- Mounting panel on the front of an inspection robot's frame, for two servo drives and the posts of a stop button.
- Datum: frame's middle, and the top of its floor plate, which juts out under the panel.
- Frame: two upright plates 8 mm thick, centred 82 left and right, with M4 threads in their front edges at 14 and 124 up.
- Servo drives: 160 g each, centred 50 left and right; M3 x 6 screws through 2 mm ears at 19 and 117 up.
- Button posts: M4 studs 6 mm long, in the middle at 54 and 94 up. They are 40 mm long and take a hard push by hand.
- Behind the middle of the panel a tube leaves 9 mm of room.
- Dry, indoors; 120 a year.

Nothing here needs more than a flat sheet. It is cut by laser from 5052 and tapped.

At 3 mm the sheet gives the drives' M3 screws six turns of thread, so no loose nuts are needed behind them. An M4 thread gets only about four turns. That is thin for posts that are pushed by hand, so each also has a nut at the back; stud and nut stand out 3 mm there, well inside the 9 mm of room.

The panel is 176 mm wide, 2 mm past the frame's plates on each side, and 132 mm high. It starts 2 mm above the floor plate, so it seats on the uprights alone. The four frame screws pass through 4.5 mm holes, which take up small errors between the two plates. The corners have a 5 mm radius.

CAD program (FreeCAD, mm):

```python
"""Front panel. The origin is in the middle of its back, 68 above the top of the floor plate; x points right, y up and z out to the front.
The negative heights below count from a level 434 above the top of the floor plate."""

import FreeCAD as App
import Part
from FreeCAD import Vector

UP = (0, 0, 1)
BOTH = (-1, 1)
CLEAR = {2: 2.4, 3: 3.4, 4: 4.5, 5: 5.5, 6: 6.6, 8: 9}
PLATE = 8
FRAME_X = 78
SIDE_X = FRAME_X + PLATE / 2
PANEL_T, PANEL_TOP, PANEL_UNDER, PANEL_SCREW_Z = 3, -300, -432, (-310, -420)
PANEL_Z = (PANEL_TOP + PANEL_UNDER) / 2
DRIVE = (44, 88, 24)
DRIVE_X = 50
BUTTON_Z = -360
BUTTON_POST_Z = 20


def drilled(shape, spots, d, depth, way=UP):
    """Holes into a face that looks that way."""
    return shape.cut([Part.makeCylinder(d / 2, depth, Vector(*p), -Vector(*way)) for p in spots])


def rounded(width, height, thickness, radius):
    box = Part.makeBox(width, height, thickness, Vector(-width / 2, -height / 2, 0))
    corners = [e for e in box.Edges if e.BoundBox.ZLength > thickness / 2]
    return box.makeFillet(radius, corners)


def ears(size):
    return [(0, s * (size[1] / 2 + 5)) for s in BOTH]


def panel():
    """A panel in its own plane, seen from outside the frame."""
    shape = rounded(2 * (FRAME_X + PLATE) + 4, PANEL_TOP - PANEL_UNDER, PANEL_T, 5)
    return drilled(shape, [(s * SIDE_X, z - PANEL_Z, PANEL_T) for s in BOTH for z in PANEL_SCREW_Z], CLEAR[4], PANEL_T)


plate = panel()
plate = drilled(plate, [(s * DRIVE_X, y, PANEL_T) for s in BOTH for _, y in ears(DRIVE)], 3, PANEL_T)
plate = drilled(plate, [(0, BUTTON_Z - PANEL_Z + s * BUTTON_POST_Z, PANEL_T) for s in BOTH], 4, PANEL_T)

result = plate
Part.show(result)
```
